This plate is the floor of a driverless forklift's welded chassis, 150 a year; x runs right from the centre line, y towards the forks from the mast's middle. Legs lie along it at x = ±470 from y = -420 on, bulkheads stand at y = -180 and -440, a sill closes it at y = 70, and a bumper's inner face is at y = -918. At y = -650 the steered drive sweeps a 310 mm circle about x = 0, and casters sweep 206 mm circles about x = ±290. Lift cylinders with 60 mm bases and 25 mm locating feet stand at (±330, -105), each pressing down with 22 kN; the battery takes M10 screws at (±335, -280), and the bumper M8 screws at (±250, -886), (±445, -700) and (±445, -500).

The cylinders set the thickness. Treated as a beam 250 mm long between bulkhead and sill, a strip 150 mm wide sees 1.2 kN·m from one cylinder, which is about 142 MPa at 20 mm in S355, taken across the hole for the cylinder's foot. The same thickness gives the battery and bumper screws full threads, so nobody has to reach a nut underneath.

One laser cut makes the outline and the large openings; the screw holes are drilled in a jig. The drive gets a 370 mm hole, 30 mm clear all round, and each caster 218 mm, 6 mm clear. These circles just overlap, and would leave knife-edged points between them. A slot 150 mm wide through all three removes the points; the steel that remains starts 42 mm wide.

The cylinders' feet drop into 26 mm holes, which locate them while their wider bases carry the thrust. The front corners are rounded to 90 mm to follow the bumper, and the front edge stays 13 mm behind it.

The part in CadQuery (millimetres):

```python
"""Floor plate."""

import cadquery as cq

SIDES = (1, -1)


def mirrored(half):
    """The points of a right half, then those of the left half backwards."""
    return [*half, *[(-p[0], *p[1:]) for p in half[::-1]]]


FLOOR_T = 20
FLOOR_HALF = 470
FLOOR_FRONT = -905
FLOOR_BACK = 70
DECK_SCREWS = mirrored([(250, -886), (445, -700), (445, -500)])
DRIVE_Y = -650
CASTER_X = 290
BATTERY_Y = -320
BATTERY_SCREWS = [(s * 335, 40) for s in SIDES]
CYLINDER_X = 330
CYLINDER_Y = -105
BASE_FOOT = (25, 15)


plate = (
    cq.Workplane("XY")
    .polyline(mirrored([(FLOOR_HALF, FLOOR_FRONT), (FLOOR_HALF, FLOOR_BACK)]))
    .close()
    .extrude(FLOOR_T)
    .edges("|Z and <Y")
    .fillet(90)
)

plate = (
    plate.pushPoints([(0, DRIVE_Y)])
    .circle(370 / 2)
    .cutThruAll()
    .pushPoints([(s * CASTER_X, DRIVE_Y) for s in SIDES])
    .circle(218 / 2)
    .cutThruAll()
    .pushPoints([(0, DRIVE_Y)])
    .rect(2 * CASTER_X, 2 * 75)
    .cutThruAll()
    .pushPoints(DECK_SCREWS)
    .circle(8 / 2)
    .cutThruAll()
    .pushPoints([(x, BATTERY_Y + y) for x, y in BATTERY_SCREWS])
    .circle(10 / 2)
    .cutThruAll()
    .pushPoints([(s * CYLINDER_X, CYLINDER_Y) for s in SIDES])
    .circle((BASE_FOOT[0] + 1) / 2)
    .cutThruAll()
)

result = plate
```
